Please design the plate under which one swivelling caster unit is bolted in a transfer cart's welded frame.

The datum is the swivel axis. A girder web stands 435 mm to one side. Two cross plates stand 410 mm in front and behind, and reach past the seat. The fourth side is open, with 380 mm to the skirt.

The unit's top plate is 480 × 780 × 30 mm, the long side between the cross plates. It takes eight M20 screws from below, at x = ±70 and ±200, y = ±355, and two 16 mm dowels at (-135, -355) and (135, 355). On it stands a ring of M16 screw heads, 24 mm wide, on a 412 mm circle. Its middle section adds 52 cm³ against bending.

The unit pushes up with 102 kN. Its face must lie level with those of three other units after the frame is welded. We build 60 a year.

A heavy load and a level face after welding settle this piece. It is a plasma-cut S355 plate, 725 × 820 × 40 mm, welded to the web and both cross plates.

The landing is milled 4 mm deep into the underside once the frame is welded, because weld shrinkage would spoil a face cut earlier. At 486 × 790 mm it leaves 3 mm beside the unit's plate and 5 mm at its ends. The M20 and dowel holes are drilled in the same state, from a template. The M20 threads have 36 mm of plate left.

A 460 mm window clears the M16 heads by 12 mm. It also weakens the plate: about 66 cm³ remain across the middle. Half the load acts 0.28 m from each cross plate on average. With the unit's plate sharing, 51 kN × 0.28 m/(66 + 52 cm³) = 121 MPa on average. The narrow strip on the open side sees more, most of all when the caster trails outward. Six 6.6 mm tooling holes lie outside the landing.

The model, in OpenSCAD:

```openscad
// Caster seat.

$fn = 96;

CASTER_X = 580;
GIRDER_X = 140;
WEB_T = 10;
WEB_X = GIRDER_X + WEB_T / 2;
WHEEL_BAY = 820;
SEAT_T = 40;
SEAT_W = 725;
SEAT_WINDOW = 460;
// milled into each seat after welding, all four in one plane
LANDING_W = 486;
LANDING_L = 790;
LANDING_R = 25;
LANDING_DEPTH = 4;
SEAT_TOOLING = [for (x = [-268, 268], y = [-300, 0, 300]) [x, y]];
UNIT_BOLTS = [for (y = [-355, 355], x = [-200, -70, 70, 200]) [x, y]];
UNIT_DOWELS = [[-135, -355], [135, 355]];
UNIT_DOWEL_D = 16;
TOOLING_HOLE = 6.6;
station_x = CASTER_X;
eps = 0.1;

module rounded_rectangle(w, l, r) {
    offset(r = r)
        square([w - 2 * r, l - 2 * r], center = true);
}

module holes(points, d) {
    for (p = points)
        translate([p[0], p[1], -eps])
            cylinder(h = SEAT_T + 2 * eps, d = d);
}

module seat() {
    difference() {
        translate([WEB_X - station_x, -WHEEL_BAY / 2, 0])
            cube([SEAT_W, WHEEL_BAY, SEAT_T]);
        translate([0, 0, -eps])
            linear_extrude(height = LANDING_DEPTH + eps)
                rounded_rectangle(LANDING_W, LANDING_L, LANDING_R);
        holes([[0, 0]], SEAT_WINDOW, $fn = 360);
        holes(UNIT_BOLTS, 20);
        holes(UNIT_DOWELS, UNIT_DOWEL_D + 0.25);
        holes(SEAT_TOOLING, TOOLING_HOLE);
    }
}

seat();
```
